The jaw carries a gripper's fingers and slides 60 mm in a T-slot of hard-anodised aluminium. Heights are from the slot's floor, lengths from the jaw's tail.

- Slot: foot 28.6 x 16, neck 17, lips up to 24; finger face at 26.
- Length: at most 107.
- Pinion: module 1, 26 teeth, 20°, axis 26 beside the slot's middle, at heights 2.25 to 16.25. It meets the jaw at 74 when closed, at 14 when open; backlash 0.08 a mesh.
- Fingers: three 10 H7 sleeves, 4 deep, over M6; 16 apart, the first 11 from the nose.
- Driver on the tail: M6 screws at heights 5.5 and 18, 3 mm dowels at 11.75, ±5 from the middle.
- Loads: 1,005 N thrust, 28 below the slot's floor; 3,000 N pull at the middle finger seat.
- Greased, open to dust; must not scratch the coat.
- 800 a year.

Hard-anodised aluminium wants a hard, smooth partner, so I choose 16MnCr5: milled, rack cut, case hardened, ground on the running faces and tumbled. At 103 mm long it fits the room and spreads the tilt.

The foot is 15.92 high and the neck 16.92 wide, each with 0.08 of play before the slot is coated. The foot's sides, 28 apart, stay clear. A small relief above each wing lets the grinding wheel run out.

The rack is cut straight into the foot's inner edge, with 26 gaps that reach past both ends of travel. Its teeth are set back 0.5 from sole and wing top, so the jaw slides on unbroken lands and no tooth edge touches the coat. For the same reason sole, wings and neck end in ground ramps, 2 long at 10°. The neck needs them because the jaw can turn by almost 0.03° within the 0.05 of play that the coat leaves: square upright corners would then meet the slot's coated sides and could scratch them. The ramps take 0.35 off each side of the neck at the ends.

A shallow groove across the sole takes grease from the rack to the far wing. The threads are stopped off during hardening, since a hard M6 thread would be brittle.

The model, in FreeCAD:

```python
"""Jaw. Tail face at x = 0, sole at z = 0, rack toward +y.

The sole is drawn 0.04 above the slot's floor. FLOOR_Z, JAW_Z, JAW_TOP_Z, DRIVER_SCREW_ZS and PIN_Z
count from the housing's underside, 58 below that floor; NOSE_X and TAIL_X count from the pinion's axis, with the jaw closed.
"""

import math
import FreeCAD as App
import Part
from FreeCAD import Vector

SMALL_CHAMFER = 0.3
GUIDE_Y = 26
NECK_W = 17
FOOT_SLOT_H = 16
FLOOR_Z = 58
GUIDE_PLAY = 0.08  # the hard coat takes 0.03 of it
JAW_L, FOOT_W = 103, 28
NOSE_X, JAW_TOP_Z = 29, 84
JAW_CHAMFER = 0.5
RELIEF_H, RELIEF_DEPTH = 2.1, 0.3  # run-out for the grinding wheel
RAMP_L, RAMP_ANGLE = 2, 10  # sole, wings and neck run out in ground ramps, so that their ends don't dig into the hard coat
LAND_Y, RACK_SET_BACK = 11.5, 0.5  # the inner wing slides on unbroken lands; its teeth stand clear of lip and floor
GREASE_GROOVE_X, GREASE_GROOVE_R, GREASE_GROOVE_DEPTH = 68, 5, 0.4  # across the sole, from the rack to the outer wing
RAMP_DEPTH = RAMP_L * math.tan(math.radians(RAMP_ANGLE))
JAW_Z = FLOOR_Z + GUIDE_PLAY / 2
JAW_H, FOOT_H, JAW_NECK_W = JAW_TOP_Z - JAW_Z, FOOT_SLOT_H - GUIDE_PLAY, NECK_W - GUIDE_PLAY
RAMP_Y = JAW_NECK_W / 2 + 0.2
TAIL_X = NOSE_X - JAW_L
FINGER_FROM_NOSE, FINGER_PITCH = 11, 16
FINGER_XS = [JAW_L - FINGER_FROM_NOSE - k * FINGER_PITCH for k in range(3)]
SLEEVE_D = 10  # H7 seats for centring sleeves
SLEEVE_DEPTH = 4
DRIVER_SCREW_ZS = (63.5, 76)
PIN_D = 3
PIN_YS = (-5, 5)
PIN_HOLE_DEPTH = 5
PIN_PLAY = 0.02
PIN_Z = sum(DRIVER_SCREW_ZS) / 2
MODULE, TEETH, PRESSURE_ANGLE = 1, 26, 20
BACKLASH = 0.08  # of each mesh, half off the pinion and half off the rack; the teeth stay as quenched
PITCH_R, TOOTH_PITCH = MODULE * TEETH / 2, math.pi * MODULE
RACK_GAP_XS = [-TAIL_X + k * TOOTH_PITCH for k in range(-22, 4)]
FINGER_THREAD = dict(d=6, pitch=1, core=5, depth=16, drilled=19, sink=6.4)
TAIL_THREAD = dict(d=6, pitch=1, core=5, depth=13, drilled=16, sink=6.6)


def prism(points, along):
    """A closed outline, extruded."""
    return Part.Face(Part.makePolygon(points + [points[0]])).extrude(along)


def chamfered_hole(at, along, d, depth, edge):
    """The cutters of a hole with a 45 degree lead-in that enters at a point and runs along a direction."""
    return [Part.makeCylinder(d / 2, depth, at, along),
            Part.makeCone(d / 2 + edge, d / 2, edge, at, along)]


def tapped(at, along, thread):
    """The cutters of a countersunk, tapped hole."""
    lead_in = (thread["sink"] - thread["d"]) / 2
    return chamfered_hole(at, along, thread["d"], thread["depth"], lead_in) + [
        Part.makeCylinder(thread["core"] / 2, thread["drilled"], at, along)]


def mirrored(half):
    """A symmetric outline from its right half."""
    return half + [(-y, z) for y, z in reversed(half)]


foot, neck, c = FOOT_W / 2, JAW_NECK_W / 2, JAW_CHAMFER
lean = math.tan(math.radians(PRESSURE_ANGLE))
pitch_y = GUIDE_Y - PITCH_R

outline = mirrored([(foot, 0), (foot, FOOT_H), (neck - RELIEF_DEPTH, FOOT_H), (neck - RELIEF_DEPTH, FOOT_H + RELIEF_H),
                    (neck, FOOT_H + RELIEF_H), (neck, JAW_H)])
jaw = prism([Vector(0, y, z) for y, z in outline], Vector(JAW_L, 0, 0))
top = [e for e in jaw.Edges if abs(e.CenterOfMass.z - JAW_H) < 0.01]
jaw = jaw.makeChamfer(c, top)
sole = [e for e in jaw.Edges if abs(e.CenterOfMass.z) < 0.01]
wing = [e for e in jaw.Edges if abs(e.CenterOfMass.z - FOOT_H) < 0.01 and abs(e.CenterOfMass.y + foot) < 0.01]
jaw = jaw.makeChamfer(c, sole + wing)

# The rack is set back from both sliding faces, and the ends of its teeth are chamfered
for z, way in ((0, 1), (FOOT_H, -1)):
    step = z + way * RACK_SET_BACK
    points = [(LAND_Y, z), (foot, z), (foot, step + way * c), (foot - c, step), (LAND_Y, step)]
    jaw = jaw.cut(prism([Vector(0, y, h) for y, h in points], Vector(JAW_L, 0, 0)))
gap = mirrored([(TOOTH_PITCH / 4 + BACKLASH / 4 + y * lean, y) for y in (-1.25 * MODULE, 1.25 * MODULE)])
jaw = jaw.cut([prism([Vector(x + dx, pitch_y + dy, 0) for dx, dy in gap], Vector(0, 0, FOOT_H)) for x in RACK_GAP_XS])

# Ramps at both ends of the sole and of each wing
ramps = []
for z, way, y0, y1 in ((0, 1, -foot, foot), (FOOT_H, -1, -foot, -RAMP_Y), (FOOT_H, -1, RAMP_Y, foot)):
    for x, inward in ((0, 1), (JAW_L, -1)):
        ramps.append(prism([Vector(x, y0, z), Vector(x + inward * RAMP_L, y0, z), Vector(x, y0, z + way * RAMP_DEPTH)],
                           Vector(0, y1 - y0, 0)))
jaw = jaw.cut(ramps)

# Ramps at the neck's four upright corners, from within the wheel's relief up through the top
ramps = []
z = FOOT_H + RELIEF_H / 2
for side in (1, -1):
    for x, inward in ((0, 1), (JAW_L, -1)):
        ramps.append(prism([Vector(x, side * neck, z), Vector(x + inward * RAMP_L, side * neck, z),
                            Vector(x, side * (neck - RAMP_DEPTH), z)], Vector(0, 0, JAW_H - FOOT_H)))
jaw = jaw.cut(ramps)

jaw = jaw.cut(Part.makeCylinder(GREASE_GROOVE_R, FOOT_W, Vector(GREASE_GROOVE_X, -foot, GREASE_GROOVE_DEPTH - GREASE_GROOVE_R),
                                Vector(0, 1, 0)))

# Finger holes
holes = []
down, forward = Vector(0, 0, -1), Vector(1, 0, 0)
for x in FINGER_XS:
    at = Vector(x, 0, JAW_H)
    holes += chamfered_hole(at, down, SLEEVE_D, SLEEVE_DEPTH, SMALL_CHAMFER)
    holes.append(Part.makeCylinder(FINGER_THREAD["d"] / 2, FINGER_THREAD["depth"], at, down))
    holes.append(Part.makeCylinder(FINGER_THREAD["core"] / 2, FINGER_THREAD["drilled"], at, down))
for z in DRIVER_SCREW_ZS:
    holes += tapped(Vector(0, 0, z - JAW_Z), forward, TAIL_THREAD)
for y in PIN_YS:
    holes += chamfered_hole(Vector(0, y, PIN_Z - JAW_Z), forward, PIN_D + PIN_PLAY, PIN_HOLE_DEPTH, SMALL_CHAMFER)
for hole in holes:
    jaw = jaw.cut(hole)

result = jaw.removeSplitter()
Part.show(result)
```
